- What it does: forms the front of a robot's welded front axle box and carries a removable sealed cover.
- Box front: 410 mm wide, 182 mm high. It butts against 6 mm top and bottom plates, 212 mm from front to back, and thick end blocks, all aluminium. The back is a 10 mm plate with a 76 mm hole.
- Cover and rubber gasket: 398 × 150 mm, middle 97 mm above the box's lower edge. Together they are 4.7 mm thick under M5×12 screws, which go in with medium thread lock.
- Screw places from the cover's middle: five at 86 mm spacing, 66 mm above and again 66 mm below; one at each side 189 mm out, 36 mm above and again 36 mm below.
- A shaft with a 114 mm flange goes into the box through the opening. The gasket needs a land of at least 15 mm.
- The wheels bend the whole box with 1.25 kN m at its middle.
- Mud, water, hosing. 10 a year.

The opening is the real decision. The flange needs more than 114 mm, and the gasket needs 15 mm of land inside a 150 mm cover, which leaves at most 120. I make the window 360 × 118 mm. That gives the flange 2 mm at top and bottom, and lands of 16 mm above and below and 19 mm at the ends.

I cut it by laser from 10 mm 5052-H32, the kind of plate that suits the seams round it. Ten millimetres lets the screws bite 7.3 mm deep. The fourteen M5 holes are tapped afterwards. Their core drill comes out at the back of the plate, so it is the screws' thread lock that keeps water from following the threads into the box.

Bars of 26 mm above and 38 mm below the window remain. With the skins and the back, the box has about 28 million mm⁴, so 1.25 kN m gives 4 MPa at its edge. The window doesn't weaken it in a way that matters. Its corners have an 8 mm radius.

The model, in CadQuery:

```python
"""Axle frame, drawn where it sits in the robot.

x = 0 is the middle of the box and z points up, with the box's lower edge at z = 136 and the cover's middle at z = 233.
The outer face lies at y = -582 and looks toward -y.
"""

import math
import cadquery as cq

PITCH = {3: 0.5, 4: 0.7, 5: 0.8, 6: 1, 8: 1.25, 10: 1.5, 12: 1.75}  # ISO 261
WALL = 10
GASKET = 1.7
AXLE_FRONT = -582
AXLE_BOTTOM = 136
AXLE_TOP = 318
AXLE_HALF = 205
AXLE_COVER_Z = 233
AXLE_WINDOW = (180, 59)
COVER_T = 3


def grid(us, vs):
    return [(u, v) for u in us for v in vs]


def both(half, centre=0):
    return centre - half, centre + half


# Button screw M5x12
size, length = 5, 12
depth = math.ceil(length - (COVER_T + GASKET) + 1.5 * PITCH[size])
core = round(size - PITCH[size] + 0.01, 1)
AXLE_COVER_SCREWS = (
    grid(range(-172, 173, 86), both(66, AXLE_COVER_Z)) + grid(both(189), both(36, AXLE_COVER_Z))
)

front = cq.Workplane("XZ", origin=(0, AXLE_FRONT, 0))

window = (
    front.center(0, AXLE_COVER_Z)
    .rect(2 * AXLE_WINDOW[0], 2 * AXLE_WINDOW[1])
    .extrude(-WALL)
    .edges("|Y")
    .fillet(8)
)

# Tapped holes, with the core drill's run-out going through the wall
result = (
    cq.Workplane("XZ", origin=(0, AXLE_FRONT, 0))
    .moveTo(0, (AXLE_BOTTOM + AXLE_TOP) / 2)
    .rect(2 * AXLE_HALF, AXLE_TOP - AXLE_BOTTOM)
    .extrude(-WALL)
    .cut(window)
    .copyWorkplane(cq.Workplane("XZ", origin=(0, AXLE_FRONT, 0)))
    .pushPoints(AXLE_COVER_SCREWS)
    .cboreHole(core, size, depth)
)
```
